- Holds a motor's potted coil blade by its lower edge and takes its heat.
- Datum: blade's middle plane y = 0, table's middle x = 0, floor z = 0.
- Blade: 3.6 mm thick, x -80 to 66, lower edge z 16.5; coils start at z 19. It may be stepped up 2 mm for x below -66.
- Side plate: face y -10.5; M3 screws at x -34, -5, 24, 53, z 16; 3 mm dowels at x -14, 60, standing out 5 mm.
- Air, 1.4 bar, arrives from that plate at x -73.5, z 16, and must leave upward beside the blade.
- Phase terminal, 11.8 × 2 × 4.5 mm, at x -55 and sensor leads at x -67.5 leave toward the plate, kept apart by earthed metal. An M3 earth lug sits at x -43.5, z 17.5. For leads and lug the plate's face is hollowed 6.1 mm deep, x -69.5 to -39, from z 13.5 up.
- Room: magnet track above z 26, beam at y 11.5, beam foot at z 10.
- 230 N thrust, 80 W, winding at 120 °C.
- 200 a year.

Heat decides the material: 6061-T6, milled and anodised. The bar is 21 × 13.5 mm in section and stays 1 mm clear of track and beam.

The groove is 3.76 mm wide, which leaves 0.08 mm of resin on each side of the blade. It is 8.5 mm deep, so 6 mm of every coil lies in it; only at the two lead pockets is the near wall cut away. Thrust loads the bond with only about 230 / 2,300 = 0.1 MPa.

The air has to cross under the blade to reach a gallery in the far wall. At full depth the groove would cut into that 2.5 mm port, so left of x -68 its floor is 2 mm higher, with 1.25 mm of metal between. The 5 mm gallery is drilled from both ends and feeds eight 1.5 mm jets in the top face. They blow beside the blade, not straight along it, so the cooling must be tested.

Two pockets let the leads out, with a 2 mm wall between them. Anodising insulates, so the earth lug's seat, 7 mm across around its M3 hole, must be masked and stay bare; otherwise neither the bar nor this wall is surely earthed. The second dowel gets a slot.

The model, in CadQuery:

```python
"""Forcer bar. x and z are as in the brief, but the blade's middle plane lies at y = -23 here: add 23 to get the brief's y."""

import cadquery as cq

LEFT = (-1, 0, 0)
RIGHT = (1, 0, 0)
FAR = (0, 1, 0)
DOWN = (0, 0, -1)
PITCH = {2.5: 0.45, 3: 0.5, 4: 0.7, 5: 0.8, 6: 1}
LEAD_IN = 0.3
DOWEL_PLAY = (1, 0.03)  # along and across a dowel's slot: the first dowel of a pair locates, and the second, in the slot, only clocks
RAIL_SEAT = 64
TRACK_SEAT, TRACK_W, TRACK_H = -15, 16, 38
TRACK_TOP = RAIL_SEAT
TRACK_BOTTOM = TRACK_TOP - TRACK_H
SLOT_Y = TRACK_SEAT - TRACK_W / 2
BACK = 9
SLOT_TOP = TRACK_TOP - BACK
POLE = 8
DOWEL_DEPTH = 6
TABLE_L = 160
TABLE_Y = (-44.5, 38.5)
SIDE_Y, SIDE_BOTTOM = (TABLE_Y[0], -33.5), 11.5
AIR_X = -73.5
AIR_PORT = 2.5
FORCER_L = 146
FORCER_X = (-TABLE_L / 2, FORCER_L - TABLE_L / 2)
BAR_Y, BAR_Z = (SIDE_Y[1], SIDE_Y[1] + 21), (SIDE_BOTTOM, TRACK_BOTTOM - 1)
BLADE_T, BLADE_Z, BOND = 3.6, (16.5, SLOT_TOP - 0.7), 0.08  # the blade is bonded into the bar's groove with potting resin, centred in a jig
BRIDGE_X, BRIDGE_Z, BRIDGE_R = -68, 18.5, 1.5  # up to this x the groove is shallower, and the air port passes under it
BAR_HOLE_Z = 16
BAR_SCREW_X = tuple(29 * k - 34 for k in range(4))
BAR_TAP = 6
BAR_DOWEL_X, BAR_SLOT_DEPTH = (-14, 60), 5.5
PHASE_POCKET, HALL_POCKET, LEAD_POCKET_R = (-62.5, -47.5, 13), (-70.5, -64.5, 20), 1.5  # from x, to x, floor at z; an earthed wall parts them
GALLERY_Y, PLUG_TAP, PLUG_RECESS, JET_D = -16.8, 6, (6.8, 10), 1.5
GALLERY_X = (FORCER_X[0], FORCER_X[1] - PLUG_RECESS[1])
JETS = [(sum(FORCER_X) / 2 + 2 * POLE * (k - 3.5), GALLERY_Y - 2.2, BAR_Z[1]) for k in range(8)]
EARTH_AT = (-43.5, BAR_Y[0], 17.5)
TERMINAL_AT = (sum(PHASE_POCKET[:2]) / 2, SLOT_Y - BLADE_T / 2, 16)


def slab(x, y, z):
    """A box between the given pairs of coordinates."""
    return cq.Workplane("XY", origin=(x[0], y[0], z[0])).box(
        x[1] - x[0], y[1] - y[0], z[1] - z[0], centered=False
    )


def about(middle, size):
    return middle - size / 2, middle + size / 2


def turned(*profile):
    """A solid of revolution about z, from its half section (r, z)."""
    return cq.Workplane("XZ").polyline(profile).close().revolve(360, (0, 0, 0), (0, 1, 0))


def holes(points, way, *steps, lead_in=0):
    """Holes that enter at the points and run along way; each step is a diameter and the depth at which it ends."""
    r = steps[0][0] / 2
    profile, top = ([(0, 0), (r + lead_in, 0)] if lead_in else [(0, 0)]), lead_in
    for d, depth in steps:
        profile += [(d / 2, top), (d / 2, depth)]
        top = depth
    tool = turned(*profile, (0, top)).val()
    return cq.Workplane("XY").newObject(
        [tool.moved(cq.Plane(origin=p, normal=way).location) for p in points]
    )


def tapped(points, way, d, depth):
    """Tapped holes; the core goes two pitches deeper."""
    return holes(points, way, (d, depth), (d - PITCH[d], depth + 2 * PITCH[d]), lead_in=LEAD_IN)


def reamed(points, way, d=3, depth=DOWEL_DEPTH):
    return holes(points, way, (d, depth), (d - 0.2, depth + 1), lead_in=LEAD_IN)


def slotted(point, way, depth, d=3, along=RIGHT):
    """A dowel slot that enters at the point and runs along way; it is long on the line of its pair of dowels."""
    plane = cq.Plane(origin=point, xDir=along, normal=way)
    slot = cq.Workplane(plane).slot2D(*(d + play for play in DOWEL_PLAY)).extrude(depth)
    mouth = (
        cq.Workplane(plane)
        .slot2D(*(d + play + 2 * LEAD_IN for play in DOWEL_PLAY))
        .extrude(LEAD_IN, taper=45)
    )
    return slot.union(mouth)


def pocket(x0, x1, y0, y1, z, height, r):
    """A pocket with round corners, from z over height."""
    return slab((x0, x1), (y0, y1), (z, z + height)).edges("|Z").fillet(r)


groove = about(SLOT_Y, BLADE_T + 2 * BOND)
bar = (
    slab(FORCER_X, BAR_Y, BAR_Z)
    .cut(slab(FORCER_X, groove, (BRIDGE_Z, BAR_Z[1])))
    .cut(pocket(BRIDGE_X, FORCER_X[1] + 5, *groove, BLADE_Z[0], BRIDGE_Z - BLADE_Z[0], BRIDGE_R))
)
for (x0, x1, floor), back in ((PHASE_POCKET, TERMINAL_AT[1]), (HALL_POCKET, SLOT_Y)):
    bar = bar.cut(pocket(x0, x1, BAR_Y[0] - 5, back, floor, BAR_Z[1] - floor, LEAD_POCKET_R))
bar = (
    bar.cut(tapped([(x, BAR_Y[0], BAR_HOLE_Z) for x in BAR_SCREW_X] + [EARTH_AT], FAR, 3, BAR_TAP))
    .cut(reamed([(BAR_DOWEL_X[0], BAR_Y[0], BAR_HOLE_Z)], FAR))
    .cut(slotted((BAR_DOWEL_X[1], BAR_Y[0], BAR_HOLE_Z), FAR, BAR_SLOT_DEPTH))
    .cut(holes([(FORCER_X[1], GALLERY_Y, BAR_HOLE_Z)], LEFT, PLUG_RECESS))
)
for x, way in zip(GALLERY_X, (RIGHT, LEFT)):
    bar = bar.cut(
        holes([(x, GALLERY_Y, BAR_HOLE_Z)], way, (6, PLUG_TAP), (6 - PITCH[6], FORCER_L / 2), lead_in=LEAD_IN)
    )
bar = bar.cut(holes([(AIR_X, BAR_Y[0], BAR_HOLE_Z)], FAR, (AIR_PORT, GALLERY_Y - BAR_Y[0])))
bar = bar.cut(holes(JETS, DOWN, (JET_D, BAR_Z[1] - BAR_HOLE_Z)))

result = bar
```
